Inside the isolation valve of a crystal puller, a gate swings 103° between its parking place and the throat, then is pressed down 15 mm onto its seal. The arm that joins gate and spindle is yours.

The spindle is vertical and 40 mm thick, with an end of 30 mm for the arm. The gate's centre is 320 mm from its axis. The gate is flat on top over a diameter of 160 mm, where it has four M10 threads, 21 mm deep, on a 70 mm circle at 45° to the arm.

A cylinder of 63 mm bore at 6 bar pushes down along the spindle, 1.87 kN, and the seal pushes back under the gate.

Room: the housing's wall is 88 mm from the spindle's axis, and the spindle's gland begins 125 mm above the gate's top when the gate is raised.

The valve holds vacuum or argon and is part of the clean space over the melt. 200 arms a year.

The press-down force enters at the spindle and leaves at the gate, 320 mm away, so the arm is a cantilever. Its weakest section is through the spindle's hole, where 60 mm of the 90 mm width remains. With 20 mm plate that gives 1,870 x 320 / (60 x 20² / 6) = 150 MPa. At 15 mm it would be 266 MPa, above the yield of 316L.

A flat bar does the job, so it is laser-cut from plate and drilled. 316L needs no paint, which has no place over a melt, and electropolishing leaves a surface that wipes clean.

The spindle end is rounded to a radius of 45 mm and passes the housing's wall with 43 mm to spare. The gate end has a radius of 52 mm. It lies wholly on the gate's flat and leaves 17 mm from the screws' centres to the edge. The spindle is welded in; the four screw holes are 11 mm.

The part in FreeCAD (millimetres):

```python
"""Gate arm."""

from math import acos, atan2, cos, degrees, hypot, radians, sin

import FreeCAD as App
import Part
from FreeCAD import Vector

CLEAR = {4: 4.5, 6: 6.6, 8: 9, 10: 11, 12: 13.5, 16: 17.5, 20: 22, 24: 26}


def polar(r, angle):
    return Vector(r * cos(radians(angle)), r * sin(radians(angle)), 0)


def circle(d, n, start=0):
    """n places on a pitch circle."""
    return [polar(d / 2, start + 360 * k / n) for k in range(n)]


GATE_PIVOT = (-200, 250)
GATE_ARM = hypot(*GATE_PIVOT)
GATE_SCREWS = circle(70, 4, 45)


def belt(*circles):
    """The outline that a belt takes round circles (u, v, r), listed anticlockwise."""
    circles = [(Vector(u, v, 0), r) for u, v, r in circles]
    pairs = list(zip(circles, circles[1:] + circles[:1]))
    normals = [degrees(atan2((q - p).y, (q - p).x) - acos((r - s) / (q - p).Length)) for (p, r), (q, s) in pairs]
    edges = []
    for k, ((p, r), (q, s)) in enumerate(pairs):
        start, end = normals[k - 1], normals[k]
        middle = start + (end - start) % 360 / 2
        edges.append(Part.Arc(p + polar(r, start), p + polar(r, middle), p + polar(r, end)).toShape())
        edges.append(Part.LineSegment(p + polar(r, end), q + polar(s, end)).toShape())
    return Part.Face(Part.Wire(edges))


part = belt((0, 0, 45), (GATE_ARM, 0, 52)).extrude(Vector(0, 0, 20))
part = part.cut(Part.makeCylinder(30 / 2, 20))
for place in GATE_SCREWS:
    part = part.cut(Part.makeCylinder(CLEAR[10] / 2, 20, Vector(GATE_ARM, 0, 0) + place))

result = part
Part.show(result)
```
